- Four a year, two in each shoulder of a hand-posed, life-size figure.
- Job: the outer layer of the block that the arm's fork grips. It carries the arm's load into a turning disc.
- Datum: the lift bolt, M8, through the layer's thickness. x points outward, z up.
- One face is glued to an 18 mm core; the other rubs on the fork, 24 mm from the core's mid-plane.
- The disc, 120 mm in diameter and 10 mm thick, stands at x = -58 and may be cut into. Its far face rubs on another plate, and nothing may touch that plate.
- A bolt 20 mm below the lift bolt, through the disc's centre, pulls the block onto the disc with 1,290 N. Its washer sits at x = 24.
- The arm's outer wall circles the lift bolt 42 mm away as the arm rises.
- A level arm with its load asks 16 N m. The fork squeezes with 2,480 N.

This layer rubs and also transmits torque, so I want flat faces and a root that doesn't hang on edge glue alone. Birch plywood, faced to 14.95 mm, fills the 15 mm between core and fork, and the rubbing face stays bare.

At the root a tenon 40 mm wide and 8 mm deep enters the disc. The disc is 10 thick, so the tenon ends 2 mm short of the rubbing side. The router leaves a 3.5 mm radius relief at each side of the tenon, so that the shoulders seat.

The end is at x = 24, where the washer bears, and the top at z = 35. Left square, that corner would be 42.4 mm from the lift bolt and hit the arm's wall at 42, so it is sloped off. The bolt hole is 8.4 mm, and a 0.6 mm lead-in round both faces helps the block into its fork.

The part in build123d (millimetres):

```python
"""Shoulder tongue cheek, drawn lying flat: the lift bolt is at x = y = 0, y is the brief's z, and z runs through the thickness."""

import math
from build123d import *

Z = Vector(0, 0, 1)
PLY = 10
STOUT = 15
CORE = 18
PLAY = 0.05  # between the layers of a stack, and between two stacks that mesh: a glue line, or the play that the bolt closes
INSIDE_R = 3.5
SHARP_ENOUGH = math.sin(math.radians(18))  # a slighter inside corner needs no radius
LEAD_IN = 0.6
BORE = {4: 4.3, 5: 5.3, 6: 6.4, 8: 8.4, 10: 10.5}  # pivot holes by bolt size: ISO 273, fine
SHOULDER_TURN_X = 178
ARM_X = 304
SHOULDER_DROP = 20
TONGUE_TENON, TONGUE_TENON_RISE, TENON_DEPTH = 40, 10, 8
SHOULDER_PLATE_X = 40
SHOULDER_TONGUE_ROOT, SHOULDER_TONGUE_END = SHOULDER_TURN_X + SHOULDER_PLATE_X + CORE + PLY - ARM_X, 24
SHOULDER_TONGUE = [(SHOULDER_TONGUE_ROOT, -56), (SHOULDER_TONGUE_END, -56), (SHOULDER_TONGUE_END, 22), (8, 35), (SHOULDER_TONGUE_ROOT, 35)]


def outline(corners):
    """The sketch of an outline, with the cutter's radius in its inside corners."""
    circles = [(Vector(u, v), r[0] if r else 0) for u, v, *r in corners]
    if sum(a.cross(b).Z for (a, _), (b, _) in zip(circles, circles[1:] + circles[:1])) < 0:
        circles.reverse()
    runs = []
    for (a, ra), (b, rb) in zip(circles, circles[1:] + circles[:1]):
        outward = (b - a).normalized().rotate(Axis.Z, -math.degrees(math.acos((ra - rb) / (b - a).length)))
        runs.append((a + outward * ra, b + outward * rb))
    inside = []
    with BuildSketch() as sketch:
        with BuildLine():
            for (_, r), (a, b), (c, d) in zip(circles, runs[-1:] + runs, runs):
                if r:
                    TangentArc(b, c, tangent=b - a)
                elif (b - a).normalized().cross((d - c).normalized()).Z < -SHARP_ENOUGH:
                    inside.append(c)
                Line(c, d)
        make_face()
        if inside:
            fillet([v for v in sketch.vertices() if any((Vector(v) - c).length < 0.001 for c in inside)], INSIDE_R)
    return sketch.sketch


def faced(corners, thickness=PLY, play=PLAY):
    """A plate that is faced to size on both sides."""
    extrude(Pos(0, 0, play / 2) * outline(corners), amount=thickness - play, dir=Z)


def bore(diameter, *places):
    with Locations(*places or [(0, 0)]):
        Hole(diameter / 2)


def led_in_hole(diameter, places, sunk=0):
    box = solid().bounding_box()
    with Locations(*[Pos(*p, z) * Rot(turn, 0, 0) for p in places for z, turn in ((box.max.Z - sunk, 0), (box.min.Z + sunk, 180))]):
        CounterSinkHole(diameter / 2, diameter / 2 + LEAD_IN, counter_sink_angle=90)


def pivot(size, *places):
    led_in_hole(BORE[size], places or [(0, 0)])


def ease_rim(upper=True):
    """The lead-in on both sides of a leaf that meshes with others, or of a tenon."""
    flats = faces().filter_by(Plane.XY).sort_by(Axis.Z)
    chamfer(flats[0].outer_wire().edges() + (flats[-1].outer_wire().edges() if upper else []), LEAD_IN)


def tenon(at, angle, width, depth, thickness=PLY, reliefs=(-1, 1), play=PLAY):
    """A tenon that stands out of a faced plate's edge at that angle to u, with a relief for the cutter on each side."""
    with Locations(Pos(*at, thickness / 2) * Rot(0, 0, angle)):
        Box(depth, width, thickness - play, align=(Align.MIN, Align.CENTER, Align.CENTER))
        for way in reliefs:
            bore(2 * INSIDE_R, (0, way * (width / 2 + INSIDE_R)))


corners = SHOULDER_TONGUE
size = 8
drop = SHOULDER_DROP

with BuildPart() as part:
    faced(corners, STOUT)
    tenon((corners[0][0], TONGUE_TENON_RISE - drop), 180, TONGUE_TENON, TENON_DEPTH, STOUT)
    pivot(size)
    ease_rim()

result = part.part
```
